400 times a year we mount a truck's power electronics on an upright steel bulkhead. Design what carries them, so that they can be wired on the bench and go in as one unit.

Widths are from the truck's middle, heights from the floor. The bulkhead has M8 threads at 395 either side, at heights 665 and 1,235, and an opening for battery leads, 70 wide and 76 high, centred at 355 right and 1,180 up. Room is 437 either side, from 610 to 1,257 up.

To carry, in mm: two inverters 240 x 200, steering inverter 140 x 150, contactor 80 x 100, converter 180 x 100, computer 240 x 170, safety relay 110 x 90, pre-charge unit 110 x 70, three fuse holders 90 x 40, and a 90 mm horn on an M8 stud. Each unit has 8 mm feet for two M6 screws at opposite corners, upper right and lower left, 10 mm in from both edges. Together they weigh 18 kg. The pump's inverter sheds about 600 W for half a minute per lift.

Heat and threads decide this piece. A 10 mm plate of aluminium 5052 weighs about 13.3 kg and holds 12 kJ/K, so a lift's 600 W x 30 s = 18 kJ warms it by only 1.5 K on average. Steel would spread that heat less well.

The plate is 830 x 605 mm. The units cover about 0.22 of its 0.50 m², which leaves room for cables between them.

All 22 unit screws go into M6 threads in the plate itself. An M6 x 16 screw through an 8 mm foot holds 8 mm of thread, and no nuts are needed behind. The horn has an M8 thread.

Four 9 mm holes near the corners meet the bulkhead's threads. A rounded opening of 70 x 76 mm lies over the one for the leads. The battery leads that pass it have no fuse before them: if a bare metal edge chafed them through, nothing would break the short. So one rubber edge guard lines both openings together, over 30 mm of plate and bulkhead; 3 mm thick, it leaves 64 x 70 mm for the leads. It is cut to about 234 mm, the way round the opening, and pressed on when the plate is screwed to the bulkhead, before the leads are drawn through. The plate is cut flat, drilled and tapped, and stays bare.

CAD program (FreeCAD, mm):

```python
"""Inverter panel."""

import FreeCAD as App
import Part
from FreeCAD import Vector

SIDES = (1, -1)
CLEAR = {3: 3.4, 4: 4.5, 6: 6.6, 8: 9, 10: 11, 12: 13.5, 16: 17.5, 20: 22}  # clearance holes by thread
PANEL_T, PANEL_SCREWS = 10, [(s * 395, z) for s in SIDES for z in (665, 1235)]
DEVICES = {"inverter": ((240, 200, 85), [(0, 1115), (-270, 1115)]), "steering": ((140, 150, 60), [(215, 1140)]), "contactor": ((80, 100, 80), [(355, 1060)]),
           "fuse": ((90, 40, 40), [(215, 1030)]), "converter": ((180, 100, 50), [(290, 935)]), "computer": ((240, 170, 50), [(280, 780)]),
           "branch": ((90, 40, 40), [(140, 975), (140, 920)]), "safety": ((110, 90, 40), [(10, 930)]), "precharge": ((110, 70, 40), [(10, 835)])}  # size and places
HORN_AT = (-110, 900)
LEAD_WAY = (355, 1180, 70, 76)


def panel(u0, u1, v0, v1, radius, z0, z1):
    """A plate from z0 to z1 with rounded corners."""
    box = Part.makeBox(u1 - u0, v1 - v0, z1 - z0, Vector(u0, v0, z0))
    corners = [e for e in box.Edges if e.BoundBox.ZLength > (z1 - z0) / 2]
    return box.makeFillet(radius, corners)


def shifted(points, origin):
    return [(u + origin[0], v + origin[1]) for u, v in points]


def through(d, *points):
    """Holes right through, along z."""
    return [Part.makeCylinder(d / 2, PANEL_T + 2, Vector(u, v, -1)) for u, v in points]


def box_of(u, v, long, wide):
    return u - long / 2, u + long / 2, v - wide / 2, v + wide / 2


def slot(u, v, long, wide):
    """An opening right through, along z."""
    return panel(*box_of(u, v, long, wide), min(long, wide) / 2 - 1, -1, PANEL_T + 1)


def device_screws(kind):
    """Two feet, at opposite corners."""
    wide, high, _ = DEVICES[kind][0]
    return [(s * (wide / 2 - 10), s * (high / 2 - 10)) for s in SIDES]


def panel_device_screws():
    return [spot for kind, (_, places) in DEVICES.items() for place in places for spot in shifted(device_screws(kind), place)]


plate = panel(-415, 415, 645, 1250, 10, 0, PANEL_T)
openings = through(CLEAR[8], *PANEL_SCREWS)
openings.append(slot(*LEAD_WAY))  # battery leads; one rubber edge guard lines this and the bulkhead's opening
openings += through(6, *panel_device_screws())
openings += through(8, HORN_AT)

result = plate.cut(openings)
Part.show(result)
```
